Jointers reach the 12 kV cable ends through this door, which must stay locked until the cables are earthed. A bought steel tongue does that: 8 mm wide, 10 high, it slopes down 30° rearward through the door at x 360, z 550, on two M5 screws 26 apart.

Origin: panel centre, frame front, floor; mm. Hinge axis x −390, y −43, at z 110, 358 and 606, with M6 screws at x −370, 23 above and below each. Each hinge's frame leaf, 24 high, passes back through the door's edge to a foot that ends at x −343, on a post whose edge is at x −335. Quarter-turn fasteners, body 19.6, sit at x 360, same heights. A pane of 310 × 145 is centred on z 464, and a snap-in lamp, 99.4 × 49.4, on z 618; its wires come from the hinge side along the top. An earthing port above starts at z 718. Panels repeat every 800.

Before the roof vents, an arc may press with 14 kPa: 14 × 0.67 × 0.66 = 6 kN. Dry rooms. IP4X: no 1 mm wire may enter past the shut door. Make 800 a year.

The door is a pan of 2.5 mm steel DC01, 780 × 703 mm with 35 mm rims, punched, folded, welded and powder coated. Its top edge, at z 715, clears the earthing port by 3 mm. The rims stiffen it against an arc. Shared by three hinges and three fasteners, 6 kN is about 1 kN each; whether sheet and pane hold needs a test.

The interlock tongue passes a slot of 8.4 × 15 mm. The width guides it with 0.2 mm a side, and the extra height lets it go in along its slope. Its M5 threads, like the M6 ones for the hinges, are drawn into collars 4 mm long, which gives five and four turns.

The window opening, 280 × 115 mm, leaves the pane 15 mm of overlap all round. Above it a 100 × 50 mm cutout takes the lamp. Two steel saddles welded inside the top rim, 20 × 10 × 5 mm, hold ties for the lamp's wires, so they don't hang in the jointer's way. Slots of 10 × 3 mm in the rim would be simpler, but they would let in a 1 mm wire, which misses IP4X, and let arc gas out at the operator. So would the pan's corners, which plain folds leave open by 4 mm, 3 each way; the rims therefore run on to meet there, and are welded shut and ground flush. The gaps round the hinges' frame leaves, 1 to 1.5 mm, would let in the wire too, but the leaves need them. So a 2 mm strip is welded upright into the pan at x −340, from rim to rim and as deep as they are. It clears the leaves' feet by 2 mm and shuts on the post. The door's earth wire, from the top hinge, passes through an 8 mm hole in it, in a closed grommet that the wire pierces. The widest gap left in the door itself is beside a fastener: 20.5 − 19.6 = 0.9 mm. One way in is left, in the frame: the posts' edges are rounded by 5 mm, and where the door's top and bottom rims cross them, a 1 mm wire can slide in behind. The frame's designer is asked to fill the joints between the posts and the sheets above and below the opening with sealant, flush with the front; until then IP4X is missed there.

The model, in CadQuery:

```python
"""Cable door."""

import cadquery as cq

FRAME_T = 2.5
COLLAR = 1.5
DOOR_HALF, DOOR_Y = 390, -35
DOOR_LIPS = (26, 18)  # returns on the hinge side and on the lock side
DOORS = {"cable": (12, 715, (110, 358, 606))}
HINGE_X = -390
HINGE_NOTCH = (48, 26)
HINGE_SCREWS = {"door": [(20, -23), (20, 23)]}  # from the hinge's axis
LOCK_X, CATCH_Z, CATCH_SCREWS = 360, 550, [(-13, 0), (13, 0)]
TONGUE = (8, 10, 76)
WINDOW, WINDOW_ZS = (280, 115), (464, 1166)
CUBICLE_LAMP_Z = 618
CUTOUT = {"cubicle lamp": (100, 50)}
LAMP_TIES = (-260, -130)
TIE_SADDLE = (20, 10, 5)  # long, wide, high
STRIP_X, STRIP_T = -340, 2  # between the feet of the hinges and the edge of the post
GROMMET = (-25, 606, 8)  # for the earth wire: y, z and hole


def block(x, y, z):
    """A box between two limits on each axis."""
    return cq.Workplane("XY", origin=(x[0], y[0], z[0])).box(x[1] - x[0], y[1] - y[0], z[1] - z[0], centered=False)


def collars(body, d, points, t=FRAME_T):
    """Collars drawn out of the inner face of the sheet: they lengthen a thread."""
    plane = cq.Workplane("XZ", origin=(0, DOOR_Y + t + COLLAR, 0)).pushPoints(points)
    return body.union(plane.circle((d + t) / 2).extrude(COLLAR)).cut(plane.circle(d / 2).extrude(t + COLLAR))


def door_pan(name):
    bottom, top, heights = DOORS[name]
    edge = 2 * FRAME_T + 0.5

    # front with the two sides and their lips
    z = (bottom + edge, top - edge)
    sides = (
        block((-DOOR_HALF, DOOR_HALF), (DOOR_Y, 0), z).edges("|Z").fillet(2 * FRAME_T)
        .cut(block((FRAME_T - DOOR_HALF, DOOR_HALF - FRAME_T), (DOOR_Y + FRAME_T, -FRAME_T), z).edges("|Z").fillet(FRAME_T))
        .cut(block((DOOR_LIPS[0] - DOOR_HALF, DOOR_HALF - DOOR_LIPS[1]), (-FRAME_T, 0), z))
    )

    # front with the top and bottom flanges
    x = (edge - DOOR_HALF, DOOR_HALF - edge)
    flanges = (
        block(x, (DOOR_Y, 0), (bottom, top)).edges("|X and <Y").fillet(2 * FRAME_T)
        .cut(block(x, (DOOR_Y + FRAME_T, 0), (bottom + FRAME_T, top - FRAME_T)).edges("|X and <Y").fillet(FRAME_T))
    )

    # the corners, where the rims meet and are welded shut
    corners = (
        block((-DOOR_HALF, DOOR_HALF), (DOOR_Y, 0), (bottom, top)).faces("<Y").edges().fillet(2 * FRAME_T)
        .cut(block((FRAME_T - DOOR_HALF, DOOR_HALF - FRAME_T), (DOOR_Y + FRAME_T, 0), (bottom + FRAME_T, top - FRAME_T)).faces("<Y").edges().fillet(FRAME_T))
        .cut(block((-DOOR_HALF, DOOR_HALF), (DOOR_Y, 0), z))
        .cut(block(x, (DOOR_Y, 0), (bottom, top)))
    )

    hinges = cq.Workplane("XZ").pushPoints([(HINGE_X, z) for z in heights])
    pan = (
        sides.union(flanges).union(corners)
        .cut(hinges.rect(*HINGE_NOTCH).extrude(-DOOR_Y))
        .cut(hinges.rect(2 * DOOR_LIPS[0], HINGE_NOTCH[1]).extrude(FRAME_T))
    )
    pan = collars(pan, 6, [(HINGE_X + u, z + v) for z in heights for u, v in HINGE_SCREWS["door"]])
    locks = cq.Workplane("XZ").pushPoints([(LOCK_X, z) for z in heights])
    return pan.cut(locks.circle(20.5 / 2).extrude(-DOOR_Y))


door = (
    door_pan("cable")
    .cut(cq.Workplane("XZ").center(0, WINDOW_ZS[0]).rect(*WINDOW).extrude(-DOOR_Y).edges("|Y").fillet(6))
    .cut(cq.Workplane("XZ").center(0, CUBICLE_LAMP_Z).rect(*CUTOUT["cubicle lamp"]).extrude(-DOOR_Y))
    .cut(
        cq.Workplane("XZ", origin=(0, DOOR_Y + FRAME_T, 0))
        .center(LOCK_X, CATCH_Z - 1)
        .rect(TONGUE[0] + 0.4, 15)
        .extrude(FRAME_T)
    )
)
door = collars(door, 5, [(LOCK_X + u, CATCH_Z + v) for u, v in CATCH_SCREWS])

# strip that shuts on the post beside the hinges, with a hole for the earth wire's grommet
bottom, top, _ = DOORS["cable"]
wire_y, wire_z, hole = GROMMET
strip = block((STRIP_X - STRIP_T / 2, STRIP_X + STRIP_T / 2), (DOOR_Y + FRAME_T, 0), (bottom + FRAME_T, top - FRAME_T))
strip = strip.cut(cq.Workplane("YZ", origin=(STRIP_X - STRIP_T / 2, wire_y, wire_z)).circle(hole / 2).extrude(STRIP_T))

# saddles for cable ties, of the same strip, welded inside the top rim
long, wide, high = TIE_SADDLE
places = cq.Workplane("XY", origin=(0, 0, top - FRAME_T)).pushPoints([(x, DOOR_Y / 2) for x in LAMP_TIES])
saddles = places.rect(long, wide).extrude(-high).cut(places.rect(long - 2 * STRIP_T, wide).extrude(STRIP_T - high))

result = door.union(strip).union(saddles)
```
